This part carries a serving robot's drive wheel and turns it from a gearbox. All positions are measured outward from the face where the gearbox meets the swing arm.

- Gearbox: hollow output with a 14 mm bore and a 5 mm keyway, from -56.5 to -1.5 mm.
- Two 6202 bearings (15 x 35 x 11) in the arm, at 4.7 to 15.7 and 22.4 to 33.4 mm. Only their outer rings are held by the arm.
- A loose spacer, 33.4 to 45 mm.
- Wheel: 15 mm bore with a 5 mm keyway, from 45 to 85 mm, 150 mm in diameter. It must come off from outside, where an M6 screw and a washer hold it.
- Loads: 8.1 N m steady and 16.2 N m peak; 210 N upward and 100 N sideways at the tyre.
- Damp floors. Build 300 a year.

The wheel overhangs its bearings, so bending comes first. The 210 N acts 37 mm outside the outer bearing's middle, and the 100 N acts 75 mm below the axis. Together they make 15.3 N m, or 46 MPa in a 15 mm shaft. Stainless 304 carries that and resists damp.

I turn it from both ends against a tailstock, 138 mm long. The journals are 15.005 mm for a light press in the bearings, because the load travels round the inner rings. A 19 mm collar between them keeps the rings apart. The end screw then clamps wheel, spacer and the outer bearing's inner ring against it.

The gearbox end is 13.98 mm and the wheel seat 14.98 mm, so both slide on by hand. Each has a milled slot for a 5 x 5 x 25 key. At peak torque the gearbox key presses its slot with about 60 MPa, on a flank 2.5 mm high and 20 mm long. The shaft ends at 84 mm, 1 mm inside the wheel's face, so the washer clamps the wheel and not the shaft.

The model, in CadQuery:

```python
"""Wheel shaft."""

import cadquery as cq

WHEEL_X = 190
SWING_X = 144
SWING_T = 38.1
SWING_IN = SWING_X - SWING_T / 2
BEARING_D = 15
BEARING_W = 11
JOURNAL = 15.005
END_FLOAT = 0.2
CIRCLIP_GROOVE = (37, 1.6)
CIRCLIP_EDGE = 3
BEARING_SPAN = (CIRCLIP_EDGE + CIRCLIP_GROOVE[1] + END_FLOAT / 2, SWING_T - CIRCLIP_EDGE - CIRCLIP_GROOVE[1] - END_FLOAT / 2)  # from the arm's inner face
GEARBOX_W = 58
GEARBOX_BORE = 14
KEY_W, KEY_L, KEY_DEPTH = 5, 25, 3  # DIN 6885 A
SHAFT_IN, SHAFT_OUT, SHAFT_COLLAR, SHAFT_TAP, SHAFT_PLAY, SHAFT_CENTRE = -54, 84, 19, 18, 0.02, 3
SHAFT_KEYS = ((-GEARBOX_W / 2, GEARBOX_BORE), (WHEEL_X - SWING_IN, BEARING_D))


def make_wheel_shaft():
    r, plug, collar, seat, (start, end) = JOURNAL / 2, (GEARBOX_BORE - SHAFT_PLAY) / 2, SHAFT_COLLAR / 2, (BEARING_D - SHAFT_PLAY) / 2, BEARING_SPAN
    shaft = (
        cq.Workplane("XZ")
        .polyline([
            (0, SHAFT_IN + SHAFT_CENTRE / 2), (SHAFT_CENTRE / 2, SHAFT_IN), (plug - 0.5, SHAFT_IN), (plug, SHAFT_IN + 0.5), (plug, start - 1), (r, start),
            (r, start + BEARING_W), (collar, start + BEARING_W), (collar, end - BEARING_W), (r, end - BEARING_W), (r, end), (seat, end + 1),
            (seat, SHAFT_OUT - 0.5), (seat - 0.5, SHAFT_OUT), (0, SHAFT_OUT),
        ])
        .close()
        .revolve(360, (0, 0, 0), (0, 1, 0))
    )
    for z, d in SHAFT_KEYS:
        plane = cq.Plane(origin=(d / 2 - KEY_DEPTH, 0, z), xDir=(0, 0, 1), normal=(1, 0, 0))
        shaft = shaft.cut(cq.Workplane(plane).slot2D(KEY_L, KEY_W).extrude(KEY_W))
    tap = cq.Workplane("XY", origin=(0, 0, SHAFT_OUT)).circle(6 / 2).extrude(-SHAFT_TAP)
    return shaft.cut(tap)


result = make_wheel_shaft()
```
